A valve's lever has to turn a hub with 13 N m at no more than 130 N of hand force, and lock the hub to a fixed sleeve whenever the knob is let go. With heights from the stem's axis towards the knob, the hub guides the lever in a 10 mm bore from 5.5 to about 11 mm, has a 13.5 mm spring pocket below that and a 15 mm bore below -2 mm, all open at the bottom; the spring (10.6 mm inside, 13 mm outside) must be 11.5 mm long at rest and be squeezed by a 4 mm pull. The sleeve, 24 mm inside and 32 mm outside, has 6.5 mm locking holes on the far side, and the knob is a 30 mm ball with an M8 thread 17 mm deep, its foot 13 mm below the ball's centre; the knob must stay within 150 mm, can be tightened only with the lever held, and 6,000 levers are made a year for wet use.

One turned piece of bright-drawn 304 bar does the levering and the locking. The knob's centre comes at 120 mm, so 13 N m takes 108 N. Where the 9.9 mm shank leaves the guide, 109 mm from the hand, bending is 108 × 109 / 95 mm³ = 124 MPa, against a proof stress of 400 MPa.

The collar is 14.9 mm across. Its top at -6 mm carries the spring, and its lower edge comes to rest in the sleeve's bore. From there, a 6 mm nose reaches 3 mm into the wall; the 4 mm pull frees it. Locked, it is sheared at 38 MPa.

A slot in the nose, 1 mm wide and 1.6 mm deep, takes a screwdriver while the knob is tightened, and stays in reach through a locking hole. It ends outside the sheared section. The M8 end is 15 mm long, with an undercut at its root, so the knob seats on the shoulder at 107 mm.

The model, in CadQuery:

```python
"""Pull rod."""

from math import sqrt
import cadquery as cq

SLEEVE_BORE = 24
LOCK_HOLE = 6.5
GUIDE_BORE = 10
COLLAR_BORE = 15
ROD_D = GUIDE_BORE - 0.1
KNOB_Z = 120
COLLAR_D, COLLAR_TOP, ROD_EDGE = COLLAR_BORE - 0.1, -6, 0.3
NOSE_D, NOSE_ROOT, NOSE_TIP, NOSE_CHAMFER = LOCK_HOLE - 0.5, -11, -15, 0.5
SLOT_WIDTH, SLOT_DEPTH = 1, 1.6  # in the nose, as on an ISO 4766 M6: a 1 x 5.5 screwdriver holds the rod while the knob is tightened
COLLAR_FOOT = -sqrt(SLEEVE_BORE**2 - COLLAR_D**2) / 2  # its edge rests in the sleeve's bore
KNOB_FOOT = 13
THREAD_D = 8
THREAD_LENGTH = 15
THREAD_CHAMFER = 1
RELIEF_D, RELIEF_FLOOR, RELIEF_LENGTH, RELIEF_FILLET = 6, 1.5, 3.2, 0.6  # DIN 76-B: the knob screws down to the shoulder
ROD_SHOULDER = KNOB_Z - KNOB_FOOT

nose, collar, rod, thread, end = NOSE_D / 2, COLLAR_D / 2, ROD_D / 2, THREAD_D / 2, ROD_SHOULDER + THREAD_LENGTH
pull_rod = (
    cq.Workplane("XZ")
    .moveTo(0, NOSE_TIP)
    .lineTo(nose - NOSE_CHAMFER, NOSE_TIP)
    .lineTo(nose, NOSE_TIP + NOSE_CHAMFER)
    .lineTo(nose, NOSE_ROOT)
    .lineTo(collar, COLLAR_FOOT)
    .lineTo(collar, COLLAR_TOP - ROD_EDGE)
    .lineTo(collar - ROD_EDGE, COLLAR_TOP)
    .lineTo(rod, COLLAR_TOP)
    .lineTo(rod, ROD_SHOULDER - ROD_EDGE)
    .lineTo(rod - ROD_EDGE, ROD_SHOULDER)
    .lineTo(RELIEF_D / 2 + RELIEF_FILLET, ROD_SHOULDER)
    .tangentArcPoint((-RELIEF_FILLET, RELIEF_FILLET), relative=True)
    .lineTo(RELIEF_D / 2, ROD_SHOULDER + RELIEF_FLOOR)
    .lineTo(thread, ROD_SHOULDER + RELIEF_LENGTH)
    .lineTo(thread, end - THREAD_CHAMFER)
    .lineTo(thread - THREAD_CHAMFER, end)
    .lineTo(0, end)
    .close()
    .revolve(360, (0, 0, 0), (0, 1, 0))
)

# Screwdriver slot, which the sleeve's locking holes leave in reach
slot = cq.Workplane("XY", origin=(0, 0, NOSE_TIP)).box(COLLAR_D, SLOT_WIDTH, SLOT_DEPTH, centered=(True, True, False))

result = pull_rod.cut(slot)
```
